This body of a parts washer's pump housing hangs in water-based cleaner, which may reach the 0.54 kg pump only through a filter in the cover; 3,000 a year, with end plates at top and bottom. From the middle of the back's outer face (x sideways, y up, z into the tank), M4 fixings join the tank wall, which they earth, at (0 and ±70, 43 and 111), the switch box at (-55.5 and 71.5, 58.5 and 95.5) and the pump at (2 and 74, -48); an M16 cable gland sits at (-12, 77) and the cleaner reaches y 22. The side at x 90 passes an 11.8 mm spigot at y -93, z 29.2 and takes M4 screws at y -56, z 14.2 and 44.2; a cover 181 x 241 mm inside seals at z 75, with M4 screws in both sides at y ±70, z 67.

All fixings lie in the back or the two sides, so one U of 1.2 mm DC01 sheet carries them. It is laser-cut and needs only two bends. At 180 x 240 mm it leaves 0.5 mm a side under the cover, and its 75 mm depth puts the edge on the seal.

Any gap below the fill lets grit past the filter. The spigot's hole is therefore 12.4 mm, only 0.3 mm clear all round. The twelve 4 mm holes in the back take press-in studs, which fill them. The gland's 16.3 mm hole lies wholly above the cleaner.

Air must escape as the housing fills. A 4 mm vent in the other side, at y 105, stays 81 mm above the liquid.

M4 threads cut in 1.2 mm sheet would have under two turns (1.2 / 0.7), so the sides have six 5.4 mm holes for clinch nuts. After the ends are welded in, powder prevents rust; threads and earth contacts are masked.

The part in build123d (millimetres):

```python
"""Pump housing. Back and sides. With its ends and cover it is tight below the vent, so the pump draws only through the filter."""

from build123d import *

THIN = 1.2
CLINCH_HOLE = 5.4
STUD_HOLE = 4
HOUSING_W = 180
HOUSING_H = 240
HOUSING_D = 75
COVER_SCREW = 8
COVER_SCREWS = 140
VENT_D, VENT_V = 4, 105
BOX_U = 8
BOX_HOLES = GridLocations(127, 37, 2, 2).locations
WINDOW_H = 52
WINDOW_V = 77
WINDOW_BAND = 16
HANGERS = GridLocations(70, WINDOW_H + WINDOW_BAND, 3, 2).locations
GLAND_HOLE = 16.3
LEAD_U = -20
SEAT_SCREWS = 30
SEAT_SCREW_Z = 15
MOTOR_W = 56
MOTOR_H = 60
MOTOR_STUDS = 72
PUMP_U = 38
PUMP_V = -78
PORT_DROP = 15
SOCKET_D = 12
ELBOW_ARM = 22
PUMP_OFF = THIN + MOTOR_W / 2
LEAD_SEAT = Pos(BOX_U + LEAD_U, WINDOW_V, THIN)
SEAT_HOLES = [Pos(HOUSING_W / 2, PUMP_V - PORT_DROP + ELBOW_ARM + SEAT_SCREW_Z, PUMP_OFF + s * SEAT_SCREWS / 2) * Rot(Y=90) for s in (-1, 1)]
COVER_HOLES = [Pos(Y=s * COVER_SCREWS / 2) * Rot(Y=a) * Pos(Z=HOUSING_W / 2) for a in (90, -90) for s in (-1, 1)]
RIM_HOLES = [Pos(Z=HOUSING_D - COVER_SCREW) * at for at in COVER_HOLES]
STUDS = [Pos(PUMP_U + s * MOTOR_STUDS / 2, PUMP_V + MOTOR_H / 2) for s in (-1, 1)]
BACK_STUDS = [Pos(Y=WINDOW_V) * at for at in HANGERS] + [Pos(BOX_U, WINDOW_V) * at for at in BOX_HOLES]


def strip(points, t=THIN):
    """Section of a sheet with square bends, from the corners of its centre line."""
    start, *corners = map(Vector, points)
    with BuildSketch() as section:
        with BuildLine():
            for corner, after in zip(corners, corners[1:]):
                flat = Line(start, corner + (start - corner).normalized() * 1.5 * t)
                start = corner + (after - corner).normalized() * 1.5 * t
                TangentArc(flat @ 1, start, tangent=flat % 1)
            Line(start, corners[-1])
        trace(line_width=t)
    return section.sketch


def channel(width, depth, t=THIN, brim=0, lip=0):
    """U section that stands on its web, by its outside sizes; with a brim, a hat section, whose edges may turn down as lips."""
    x, top, edge = (width - t) / 2, depth - t / 2, width / 2 + brim
    rim = [(edge - t / 2, top), (edge - t / 2, depth - lip)] if lip else [(edge, top)]
    half = [(x, t / 2), (x, top), *rim] if brim else [(x, t / 2), (x, depth)]
    return strip([(-u, v) for u, v in reversed(half)] + half, t)


with BuildPart() as housing:
    extrude(Plane.XZ * channel(HOUSING_W, HOUSING_D), HOUSING_H / 2, both=True)
    with Locations(SEAT_HOLES + RIM_HOLES):
        Hole(CLINCH_HOLE / 2, THIN)
    with Locations(STUDS + BACK_STUDS):
        Hole(STUD_HOLE / 2, THIN)
    with Locations(LEAD_SEAT):
        Hole(GLAND_HOLE / 2, THIN)
    with Locations(Pos(HOUSING_W / 2, PUMP_V - PORT_DROP, PUMP_OFF) * Rot(Y=90)):
        Hole(SOCKET_D / 2 + 0.2, THIN)
    with Locations(Pos(-HOUSING_W / 2, VENT_V, HOUSING_D / 2) * Rot(Y=-90)):
        Hole(VENT_D / 2, THIN)

result = housing.part
```
